A plywood battery box of 31 kg hangs under a rover's side tube on two of these parts. Across the machine, measured from the box's middle, the 40 mm wide tube is centred 25 mm toward the machine's middle. Its flat underside has a pair of M5 threads at each hanger, 28 mm apart along the tube. The two hangers are 300 mm apart, and the loaded box's centre of gravity lies about 185 mm behind the front one. The box's roof has a hole for an M6 bolt 80 mm either side of its middle.

The roof should lie flat, no more than 6 mm below the tube, to save ground clearance. On rough ground the load reaches three times the weight. The place is damp and muddy. Yearly need: 20.

At three times its weight the box pulls with 31 x 9.81 x 3 = 912 N. The rear hanger takes 185 / 300 of this, 563 N, half at each M6 bolt. The far bolt is 105 mm from the tube's screws, so it bends the hanger with 29.5 N m.

A flat steel bar fits the low gap. At 50 x 5 mm, less the countersunk holes, its modulus is about 135 mm³ and the stress 219 MPa, only 7% under the yield of 235. Aluminium of this thickness would sag three times as far.

The bar is 230 mm long. Its two 5.5 mm holes for the tube's screws are countersunk from below, so the heads sit flush and the roof lies flat against it. The 6.6 mm holes for the box's bolts are clear of the tube, where their heads have room on top. Eight further 5 mm holes surround the bolt holes.

Laser cutting gives outline and holes; after countersinking the bar is powder coated against rust.

The part in CadQuery (millimetres):

```python
"""Battery box strap."""

import cadquery as cq

SIDES = (-1, 1)
CLEAR = {2: 2.4, 2.5: 2.8, 3: 3.4, 4: 4.5, 5: 5.5, 6: 6.6, 8: 9, 10: 11}  # clearance holes
TUBE = 40
WIDTH = 1420
UNDER = 530  # height of the tube's underside
SIDE_X = (WIDTH - TUBE) / 2
HANGER_PITCH = 28
STRAP_L, STRAP_W, STRAP_T, STRAP_BOLT_X = 230, 50, 5, 80
CRATE = (-840, -590, 420, 1000, 228, UNDER - STRAP_T)
CRATE_X = (CRATE[0] + CRATE[1]) / 2

hangers = [(-SIDE_X - CRATE_X, s * HANGER_PITCH / 2) for s in SIDES]

result = (
    cq.Workplane("XY")
    .box(STRAP_L, STRAP_W, STRAP_T, centered=(True, True, False))
    .edges("|Z")
    .fillet(3)
    .faces(">Z")
    .workplane(origin=(0, 0, 0))
    .pushPoints([(s * STRAP_BOLT_X, 0) for s in SIDES])
    .hole(CLEAR[6])
    .faces("<Z")
    .workplane(origin=(0, 0, 0))
    .pushPoints(hangers)
    .cskHole(CLEAR[5], 11.2, 90)
    .faces(">Z")
    .workplane(origin=(0, 0, 0))
    .rarray(2 * STRAP_BOLT_X - 40, 30, 2, 2)
    .hole(5)
    .faces(">Z")
    .workplane(origin=(0, 0, 0))
    .rarray(2 * STRAP_BOLT_X + 40, 30, 2, 2)
    .hole(5)
)
```
